Customers bolt their grippers to this last turning piece of a robot arm, so its face must follow ISO 9409-1-40-4-M6. Measured along its own axis from the wrist's tilt axis, the face lies at 65 mm and the hand's front at 54 mm. Inside the hand are two bearings, 25 x 42 x 9 mm, starting at 23 and 36 mm, and a 30 x 42 x 7 mm seal in front of them. A bevel wheel with a 12 mm bore and a flat 0.6 mm deep sits from 9 to 22.5 mm. A 0.5 mm shim on each side of the bearing pair sets bevel and preload. The piece turns ±400° and sees up to 14 N m of torque and 42 N m of bending. One per robot, 1,000 a year.

Shaft and flange are one piece, so nothing between the gear and the tool can work loose. It is turned from 42CrMo4 bar, drilled, tapped and flatted, and its seats are ground.

The face is 50 mm across, with a 25 mm recess 6 mm deep, four M6 threads on a 40 mm circle and a 6 mm pin hole. The disc is 10 mm thick, which gives the threads their length, and runs 1 mm clear of the hand.

Behind it come the 30 mm seal track, the 25 mm bearing seat and a 12 mm stub with a flat for the bevel wheel. The stub ends 0.5 mm short of the wheel's face. One M5 screw and washer therefore clamp the wheel and its shim against the end of the bearing seat, and the shim's rim holds the rear bearing.

Bending gives 32×42,000/(π×25³) = 27 MPa in the bearing seat. Torque gives 41 MPa in the stub, a little more at the flat.

The part in FreeCAD (millimetres):

```python
"""Tool flange."""

import math
import FreeCAD as App
import Part
from FreeCAD import Vector


def polar(radius, angle, about=(0, 0)):
    return about[0] + radius * math.cos(math.radians(angle)), about[1] + radius * math.sin(math.radians(angle))


def bolt_circle(diameter, count, first=0, about=(0, 0)):
    return [polar(diameter / 2, first + 360 * k / count, about) for k in range(count)]


def journal(bore):
    """The shaft's diameter in a bearing: m5, and n6 for the large ones."""
    return bore + (0.008 if bore < 12 else 0.012 if bore < 50 else 0.02 if bore < 80 else 0.035)


FLANGE_OUT = 65
SHIM = 0.5  # picked in steps of 0.025 to give a pair of bearings its preload, or a bevel pair its play
PITCH = {5: 0.8}
DOWEL = 6
FLANGE_BEARING_BORE, FLANGE_BEARING_WIDTH = 25, 9
FLANGE_SEAL_BORE = 30
FLANGE_BEARINGS = (23, 36)
BEVEL_BORE = 12
FLAT = 0.6  # depth of the driving flat on a shaft
FLANGE_D, FLANGE_RECESS, FLANGE_THICK, FLANGE_SCREWS, FLANGE_PIN = 50, 25, 10, bolt_circle(40, 4, 45), (20, 0)


def revolved(points):
    """The (radius, z) section turned about z."""
    section = [Vector(r, 0, z) for r, z in points]
    face = Part.Face(Part.makePolygon(section + section[:1]))
    return face.revolve(Vector(0, 0, 0), Vector(0, 0, 1), 360)


CROWN_FACE = 9
FLANGE_STUB = (CROWN_FACE + 0.5, FLANGE_BEARINGS[0])
FLANGE_SHOULDER, FLANGE_BACK = FLANGE_BEARINGS[1] + FLANGE_BEARING_WIDTH + SHIM, FLANGE_OUT - FLANGE_THICK
lead = 0.4  # lead-in chamfer

r_stub = journal(BEVEL_BORE) / 2
r_bearing = journal(FLANGE_BEARING_BORE) / 2
r_seal = FLANGE_SEAL_BORE / 2
r_flange = FLANGE_D / 2
r_recess = FLANGE_RECESS / 2

blank = revolved([
    (0, FLANGE_STUB[0]),
    (r_stub - lead, FLANGE_STUB[0]),
    (r_stub, FLANGE_STUB[0] + lead),
    (r_stub, FLANGE_STUB[1]),
    (r_bearing - lead, FLANGE_STUB[1]),
    (r_bearing, FLANGE_STUB[1] + lead),
    (r_bearing, FLANGE_SHOULDER),
    (r_seal - lead, FLANGE_SHOULDER),
    (r_seal, FLANGE_SHOULDER + lead),
    (r_seal, FLANGE_BACK),
    (r_flange - lead, FLANGE_BACK),
    (r_flange, FLANGE_BACK + lead),
    (r_flange, FLANGE_OUT - lead),
    (r_flange - lead, FLANGE_OUT),
    (r_recess + lead, FLANGE_OUT),
    (r_recess, FLANGE_OUT - lead),
    (r_recess, FLANGE_OUT - 6),
    (0, FLANGE_OUT - 6),
])

# tool screws and pin hole, through the flange
cuts = [Part.makeCylinder(d / 2, FLANGE_THICK + 2, Vector(x, y, FLANGE_BACK - 1))
        for d, (x, y) in [(6, p) for p in FLANGE_SCREWS] + [(DOWEL, FLANGE_PIN)]]

# zero mark: a notch in the rim; it faces its twin on the next link when the axis is at zero
x, y = polar(FLANGE_D / 2 + 1, 180)
cuts.append(Part.makeCylinder(2, FLANGE_THICK + 1.5, Vector(x, y, FLANGE_BACK - 0.5)))

# gear screw, from the back
r, drill, depth = 5 / 2, 4.2, 12
deep = depth + 3 * PITCH[5]
start = FLANGE_STUB[0]
cuts.append(revolved([
    (0, start),
    (r, start),
    (r, start + depth),
    (drill / 2, start + depth),
    (drill / 2, start + deep),
    (0, start + deep + drill / 2 / math.tan(math.radians(140 / 2))),
]))

# driving flat on the +x side
cuts.append(Part.makeBox(FLAT + 1, 18, FLANGE_STUB[1] - FLANGE_STUB[0] + 4,
                         Vector(BEVEL_BORE / 2 - FLAT, -9, FLANGE_STUB[0] - 4)))

piece = blank
for tool in cuts:
    piece = piece.cut(tool)

result = piece.removeSplitter()
Part.show(result)
```
